A robot's front shell has a slot in its roof, so that it can slide off forward past the arm's column. This part fills the slot and keeps rain out. It stays on the column when the shell goes.

Measure from the column's axis, x toward the bay; heights are above ground, in mm.
- Column: 76 across, top at 646. Its wall takes M3 threads between 615 and 621.
- Slot: 83.2 wide, its round end centred on the axis, open toward the bay. Shell: top about 641, 3 thick.
- Lid edge: x 80 at roof level, x 83 at 635.
- Gutter: begins at x 76 at height 630; its end wall has a gap reaching |y| 48 there.
- Latch: top at 620, from x 51 to 77, |y| to 35.
- A rain collar covers the column's top, with 100 clear inside.

400 a year, outdoors.

Water will run through the gap round any plate that fills this slot, so the part catches it. The plate is 82 mm wide, which leaves 0.6 mm on each side. Below the gap runs a channel 4 mm wide and 10.5 deep. Its outer lip ends at 635.5, about 2 mm under the shell, so the shell still slides off. The channel is open at the bay end and drips into the gutter. That end leans out from x 80.5 at the lip's top, clear of the lid, to x 84 at the floor, some 5 mm past the gutter's wall.

The channel has no fall, so its depth decides how far the robot may tilt. A channel 2.5 mm deep would spill over the lip at the round end, into the body, with the nose down by more than 2 % (2.5 mm in 125). So the floor lies at 625. It is 2.5 mm thick and clears the latch by 2.5 mm. The channel drains with the nose down by up to 8 % (10.5 mm in 129); on a steeper slope it still spills into the body. I ask the gutter's designer to take the gap in its end wall down from 630 to 622, or the plate can't seat.

A sleeve from 612 to 646 surrounds the column and stands 5 mm above the roof, inside the rain collar, as a dam. Its bore is 77 all the way down, 0.5 mm clear on each side, so paint and print errors don't jam it. A bore of 76.2 would be only 0.1 mm clear on each side, and a powder print of this size can come out 0.3 mm small before any paint. Two M3 screws at 618 hold the sleeve.

Plate, channel and sleeve in one piece would need a costly mould for 400 a year. I print it in PA12 powder. The plate is 3 mm thick and its underside is hollow toward the bay.

The model, in CadQuery:

```python
"""Arm roof plate. The column's axis stands at x = 226 and the bay lies toward -x; z is the height above ground."""

import math
import cadquery as cq

CLEAR = {2: 2.4, 2.5: 2.9, 3: 3.4, 4: 4.5, 5: 5.5, 6: 6.6, 8: 9}

WALL = 3
TAPER = 0.018
NOTCH_FRONT = (148.5, 126)
ARM_X = -226
BASE_D = 76
ROOF_X = -ARM_X
ROOF_HALF = BASE_D / 2 + WALL
ROOF_END = NOTCH_FRONT[0]
ROOF_Z = 641
ROOF_TRAY_Z = (622.5, 625)
ROOF_RIM_Z = 635.5
ROOF_SLEEVE_Z = (612, 646)
ROOF_SCREW_Z = 618
ROOF_CHANNEL = (4, 6)
ROOF_DRIP = 3
ROOF_LEAN = 1 / 3  # the channel's end leans out toward the bay, past the gutter's wall
ROOF_PLAY = 0.5  # round the column, for paint and print errors


def roof_outline(plane, half, end):
    """Draws a straight end toward the bay and a half circle round the column."""
    return (
        plane.moveTo(end, -half)
        .lineTo(ROOF_X, -half)
        .threePointArc((ROOF_X + half, 0), (ROOF_X, half))
        .lineTo(end, half)
        .close()
    )


def drafted(grow, end, narrow, wide, lean=TAPER):
    h = abs(wide - narrow)
    half = ROOF_HALF + grow
    first = roof_outline(cq.Workplane("XY", origin=(0, 0, narrow)), half, end)
    second = roof_outline(first.workplane(offset=wide - narrow), half + h * TAPER, end - h * lean)
    return second.loft(ruled=True)


def make_roof_plate():
    """A channel runs under the edge of the shell's slot, and drains into the gutter."""
    (under, floor), (foot, top), (inner, outer) = ROOF_TRAY_Z, ROOF_SLEEVE_Z, ROOF_CHANNEL

    plate = (
        drafted(outer, ROOF_END - ROOF_DRIP, ROOF_RIM_Z, under, lean=ROOF_LEAN)
        .cut(drafted(inner, ROOF_END - 3 * ROOF_DRIP, floor, ROOF_RIM_Z))
        .union(drafted(0, ROOF_END, ROOF_Z, floor))
    )

    # the hollow under the roof, in front of the column
    ceiling = ROOF_Z - WALL
    x0, x1 = ROOF_END + 2.5, ROOF_X - ROOF_HALF / 2
    width = 2 * (ROOF_HALF - 2.5)
    growth = 2 * (ceiling - under) * TAPER
    hollow = (
        cq.Workplane("XY", origin=((x0 + x1) / 2, 0, ceiling))
        .rect(x1 - x0, width)
        .workplane(offset=under - ceiling)
        .rect(x1 - x0 + growth, width + growth)
        .loft(ruled=True)
    )
    plate = plate.cut(hollow)

    # the sleeve round the column narrows toward its foot and its top
    r = ROOF_HALF - 0.2
    slope = math.tan(math.radians(1))
    sleeve = (
        cq.Workplane("XZ", origin=(ROOF_X, 0, 0))
        .polyline([
            (0, foot),
            (r - (ceiling - foot) * slope, foot),
            (r, ceiling),
            (r, ROOF_Z),
            (r - (top - ROOF_Z) * slope, top),
            (0, top),
        ])
        .close()
        .revolve(360, (0, 0, 0), (0, 1, 0))
    )
    bore = (
        cq.Workplane("XY", origin=(ROOF_X, 0, foot))
        .circle(ROOF_HALF + ROOF_PLAY - WALL)
        .extrude(top - foot)
    )
    screws = (
        cq.Workplane("XZ", origin=(ROOF_X, 0, ROOF_SCREW_Z))
        .circle(CLEAR[3] / 2)
        .extrude(ROOF_HALF, both=True)
    )
    return plate.union(sleeve).cut(bore).cut(screws)


result = make_roof_plate()
```
